The shaft is fixed in a robot's aluminium forearm and turns in the lower arm's fork. A levelling link swings on its left end, and cables pass through it. Distances are from the arm's mid-plane.

- Forearm bores: 72 mm, from 57 to 103 left; 68 mm, from 57 to 103 right; the shaft enters from the left
- A 5 mm dowel in the forearm's left face, 43.5 mm off the axis
- Fork: bearings 32013 X (65 × 100 × 23), 137 to 160 on both sides; an 80 mm seal inside the left one; a loose spacer, 103 to 137 right, between the forearm and the right one
- Link: a loose spacer from 160 to 194 left, bearings 32013 X at 194 to 217 and 272 to 295 left, then an M65 × 2 locknut
- Worst loads: 95 kN on the left fork bearing, 10 kN on the right
- A 23 mm bundle enters at the left end and leaves sideways between the forearm's bores, on the dowel's side
- 400 a year

Everything is threaded on from the ends, so the shaft steps down both ways from one collar. The collar, 98 mm across and 6 mm thick, stops against the forearm's left face. A 5.2 mm hole in it takes the dowel and clocks the cable opening.

The seats are 0.09 mm larger than the forearm's bores, and the shaft is shrunk in cold. The smaller right seat passes freely through the left bore.

A 42 mm bore, 360 mm deep from the left, gives the 23 mm bundle room to twist. A window 38 by 100 mm lets it out between the seats. Sharp edges would chafe the bundle, so the window's are rounded by 1.5 mm, inside and out. The left seat begins 2 mm from the window, which leaves little room for more.

The left seat can't hold the overhang alone: on its 46 mm that would take 285 MPa, more than cast aluminium stands. So the shaft carries bending on to the right seat, past the window. With the seats as plain supports at their middles, 80 mm out, the left one bears 131 kN. There the shaft sees 95 kN × 68.5 mm = 6.5 kN m on 72 mm with the 42 mm bore, or 201 MPa. The worst section is the window, which has its full width from 36 mm left: 95 kN × 112.5 mm − 131 kN × 44 mm = 4.9 kN m on 12.6 cm³, or 390 MPa if the load lies in the window's plane. Quenched and tempered, 42CrMo4 of this thickness yields at 550 MPa or more. That holds the worst load 1.4 times, which is enough but not ample, so the steel must be ordered in that state. The shaft is turned against a tailstock, deep drilled and milled; the seats and the 80 mm seal track are ground.

CAD program (CadQuery, mm):

```python
"""Elbow shaft."""

import math
import cadquery as cq

TIGHT = 0.09  # on the shaft's diameter; tight where steel or iron meets aluminium
LARGE_BEARING = (65, 100, 23)  # 32013 X
LARGE_SEAL = (80, 100, 10)
EAR_Z = (110, 170)
FORE_HUB = 103
SHAFT_SEATS, SHAFT_SEAT_L, SHAFT_BORE, CAP_SPIGOT = (68, 72), 46, 42, 10  # the right seat passes freely through the left bore
SHAFT_COLLAR = (98, 6)
SHAFT_DOWEL_R = 43.5


def steps(*lands, chamfer=0.5):
    """One side of a turned section as (r, z), from lands (diameter, from z, to z); edges that stand out are chamfered."""
    points = []
    for k, (d, z0, z1) in enumerate(lands):
        first, last = (chamfer * (not 0 <= j < len(lands) or d - lands[j][0] > 2 * chamfer) for j in (k - 1, k + 1))
        points += [(d / 2 - first, z0), (d / 2, z0 + first), (d / 2, z1 - last), (d / 2 - last, z1)]
    return list(dict.fromkeys(points))


TRIANGLE_SEATS = (-194 - LARGE_BEARING[2], -272)
LARGE_SEAT = CAP_SPIGOT + LARGE_BEARING[2]


def shaft_lands(start, hub, ear, collar):
    """A cross shaft from the left: bearing seat, seal track, collar, the two seats in the forearm, bearing seat."""
    return [(LARGE_BEARING[0], start, LARGE_SEAT - ear), (LARGE_SEAL[0], LARGE_SEAT - ear, -hub - collar[1]), (collar[0], -hub - collar[1], -hub),
            (SHAFT_SEATS[1] + TIGHT, -hub, SHAFT_SEAT_L - hub), (SHAFT_SEATS[0] + TIGHT, SHAFT_SEAT_L - hub, hub - 1), (LARGE_BEARING[0], hub - 1, ear - CAP_SPIGOT)]


LOCKNUT_Z = TRIANGLE_SEATS[1] - LARGE_BEARING[2]
WINDOW_EDGE = 1.5  # rounds the window inside and out, where the harness would chafe

outer = steps(
    (LARGE_BEARING[0], LOCKNUT_Z - 15, LOCKNUT_Z),
    (62, LOCKNUT_Z, LOCKNUT_Z + 5),
    *shaft_lands(LOCKNUT_Z + 5, FORE_HUB, EAR_Z[1], SHAFT_COLLAR),
    chamfer=0.6,
)

# blind bore with a countersunk mouth and a 118 degree drill point
start, r = LOCKNUT_Z - 15, SHAFT_BORE / 2
bore_end = start + 360
bore = [
    (r + 2, start),
    (r, start + 2),
    (r, bore_end),
    (0, bore_end + r / math.tan(math.radians(118 / 2))),
]

shaft = (
    cq.Workplane("XZ")
    .polyline(outer + [(0, outer[-1][1])] + bore[::-1])
    .close()
    .revolve(360, (0, 0), (0, 1))
    .rotate((0, 0, 0), (0, 0, 1), 180)  # so that the surface's seam stays clear of the window
)

# dowel hole through the collar
dowel = (
    cq.Workplane("XY", origin=(SHAFT_DOWEL_R, 0, -FORE_HUB - SHAFT_COLLAR[1]))
    .circle(5.2 / 2)
    .extrude(SHAFT_COLLAR[1] + 1)
)

# where the harness leaves the elbow shaft
window = (
    cq.Workplane(cq.Plane(origin=(35, 0, -5), xDir=(0, 0, 1), normal=(1, 0, 0)))
    .slot2D(100, 38)
    .extrude(-29)
)

result = (
    shaft.cut(dowel)
    .cut(window)
    .edges(cq.selectors.BoxSelector((5, -20, -56), (36, 20, 46)))
    .edges("not |X")
    .fillet(WINDOW_EDGE)
)
```
